Each digit of a prosthetic hand has three segments; this is the middle one. X runs from its lower joint axis to the tip, Y to the palm side, Z along the pin.

- Lower joint: turns 0 to 90° on a tongue of 7.3 mm radius, from Z -5.5 to 4.3, with a shoulder 3.6 mm behind the axis. It holds a 3 mm pin with ends of 4 mm (+Z) and 2.5 mm. A return spring's leg presses at Y -4.9 and ends at X 11.
- Upper joint: parallel, at X 24. The next segment turns 0 to 90° too; its cheeks reach 3.6 mm behind the axis and stand 10 mm apart, from Z -5.6 to 4.4. Between them go two bushes 4 x 3 mm, a pulley 8.2 x 2 mm, a spring of 9.2 mm mean diameter and two small magnets.
- A 0.7 mm tendon passes on the palm side, from radius 4.7 to 3.7 mm, with up to 215 N.
- An angle sensor 5.2 mm wide and fine wires lie on the +Z side.
- Diameter 17 mm at most.
- 15 a year.

At 15 pieces a year this is bar work: 15 mm round 7075-T6, milled to a fork at one end and a tongue at the other.

The fork's cheeks reach 3.6 mm behind the axis, and their palm edges also lie 3.6 mm from it. So one shoulder on the neighbour stops the joint both open and at 90°. The gap is 10 mm wide. It runs 2 mm further on the palm side than on the back, which leaves a ledge for the spring's leg.

In the tongue, a 2.2 mm slit takes the pulley and leaves 3.2 mm on the +Z side for a bush. The slit goes only 4.8 mm behind the axis and keeps the round floor of a 40 mm saw, since the segment is short. The spring sits on a 7.2 mm boss beside the tongue.

A 1.8 mm hole joins fork and slit for the tendon. A flat groove, 5.6 mm wide, takes the sensor and wires.

CAD program (CadQuery, mm):

```python
"""Middle phalanx."""

import math
import cadquery as cq

LEAD_IN = 0.3
FINGER_D = 15
FINGER_R = FINGER_D / 2
MIDDLE_L = 24
FORK_HALF, FORK_DEEP, FORK_CORNER_R, CHEEK = 4.4, 5.6, 1.5, 3.6  # the fork is wider on the side of the spring
TAIL, ROOT, PALM = CHEEK, 9.5, 11.5  # tail, root at the back, root on the palm side
TONGUE_R, TONGUE_NECK, TONGUE_HALF, TONGUE_LOW, BOSS_Z = 7.3, 2, 4.3, 2, 5.5
SLIT_HALF, SLIT_DEPTH = 1.1, 4.8
SAW_D = 40  # the floor of the end joint's slit keeps the saw's round
GROOVE_HALF, GROOVE_Z = 2.8, 5.6
NOTCH_W, NOTCH_Y = 2.2, 4.6
BOSS_D, SPRING_ROOM_R, LEG_SLOT_L, LEG_SLOT_W = 7.2, 5.7, 7.5, 2.2
PIN_HEAD_D = 4
PIN_END_D = 2.5
BUSH_D = 4
WIRE_D = 0.55
COIL_D = 9.2
LEDGE_Y = -(COIL_D + WIRE_D) / 2
TENDON_WAY_D = 1.8
COUNTER_MAGNET, COUNTER_MAGNET_X = (3, 2), 4.5


def slab(x0, x1, y0, y1, z0, z1):
    return cq.Workplane("XY").box(x1 - x0, y1 - y0, z1 - z0, centered=False).translate((x0, y0, z0))


def barrel(x, d, z0, z1):
    return cq.Workplane("XY", origin=(x, 0, z0)).circle(d / 2).extrude(z1 - z0)


def fork(body):
    """Two cheeks whose tails stop the joint open and whose palm edges stop it shut; the spring's leg lies on the ledge between them."""
    relief = (
        cq.Workplane("XY")
        .moveTo(-TAIL - 1, 0)
        .lineTo(-CHEEK, 0)
        .threePointArc((-CHEEK * math.sqrt(0.5), CHEEK * math.sqrt(0.5)), (0, CHEEK))
        .lineTo(PALM, CHEEK)
        .lineTo(PALM, 10)
        .lineTo(-TAIL - 1, 10)
        .close()
        .extrude(10, both=True)
    )
    body = body.cut(relief)
    for end, y0, y1 in ((PALM, LEDGE_Y, LEDGE_Y + 15), (ROOT, LEDGE_Y - 5, LEDGE_Y)):
        gap = slab(-12, end, y0, y1, -FORK_DEEP, FORK_HALF).edges("|Y").fillet(FORK_CORNER_R)
        body = body.cut(gap)
    return (
        body.copyWorkplane(cq.Workplane("XY", origin=(0, 0, GROOVE_Z)))
        .pushPoints([(0, 0)])
        .cskHole(PIN_HEAD_D, PIN_HEAD_D + 2 * LEAD_IN, 90, depth=GROOVE_Z - FORK_HALF)
        .copyWorkplane(cq.Workplane("XY", origin=(0, 0, -FORK_DEEP)))
        .pushPoints([(0, 0)])
        .hole(PIN_END_D, FINGER_R)
    )


def spring_room(x):
    """The gap beside the tongue, round the spring's boss, with a slot for its back leg."""
    leg_slot = (
        cq.Workplane("XY", origin=(0, 0, -TONGUE_LOW))
        .center(x - LEG_SLOT_L / 2, LEDGE_Y + LEG_SLOT_W / 2)
        .slot2D(LEG_SLOT_L, LEG_SLOT_W)
        .extrude(-8)
    )
    return (
        slab(x - CHEEK, x + 11, -11, 11, -TONGUE_LOW - 8, -TONGUE_LOW)
        .union(barrel(x, 2 * SPRING_ROOM_R, -TONGUE_LOW - 8, -TONGUE_LOW))
        .union(leg_slot)
        .cut(barrel(x, BOSS_D, -TONGUE_LOW - 9, -TONGUE_LOW + 1))
    )


def tongue(body, x):
    """Room for the next fork's cheeks, the spring, the pulley and the magnets."""
    waste = slab(x - TONGUE_NECK, x + 11, -11, 11, -10, 10).cut(barrel(x, 2 * TONGUE_R, -11, 11))
    return (
        body.cut(waste)
        .cut(slab(x - CHEEK, x + 11, -11, 11, TONGUE_HALF, TONGUE_HALF + 5))
        .cut(slab(x - CHEEK, x + 11, -11, 11, -BOSS_Z - 5, -BOSS_Z))
        .cut(spring_room(x))
        .cut(barrel(x - SLIT_DEPTH + SAW_D / 2, SAW_D, -SLIT_HALF, SLIT_HALF))
        .cut(slab(x - NOTCH_W / 2, x + NOTCH_W / 2, NOTCH_Y, 11, 0, 6))
        .copyWorkplane(cq.Workplane("XY", origin=(0, 0, TONGUE_HALF)))
        .pushPoints([(x, 0)])
        .cskHole(BUSH_D, BUSH_D + 2 * LEAD_IN, 90, depth=TONGUE_HALF + BOSS_Z)
        .copyWorkplane(cq.Workplane("XY", origin=(0, 0, TONGUE_HALF)))
        .pushPoints([(x + COUNTER_MAGNET_X, 0)])
        .hole(COUNTER_MAGNET[0] + 0.1, COUNTER_MAGNET[1] + 0.1)
    )


phalanx = cq.Workplane("YZ", origin=(-CHEEK, 0, 0)).circle(FINGER_R).extrude(CHEEK + MIDDLE_L + FINGER_R)
wire_groove = slab(-20, 45, -GROOVE_HALF, GROOVE_HALF, GROOVE_Z, 10)
phalanx = fork(phalanx.cut(wire_groove))
phalanx = tongue(phalanx, MIDDLE_L)
tendon_way = cq.Workplane("YZ", origin=(PALM, 4.1, 0)).circle(TENDON_WAY_D / 2).extrude(10)

result = phalanx.cut(tendon_way)
```
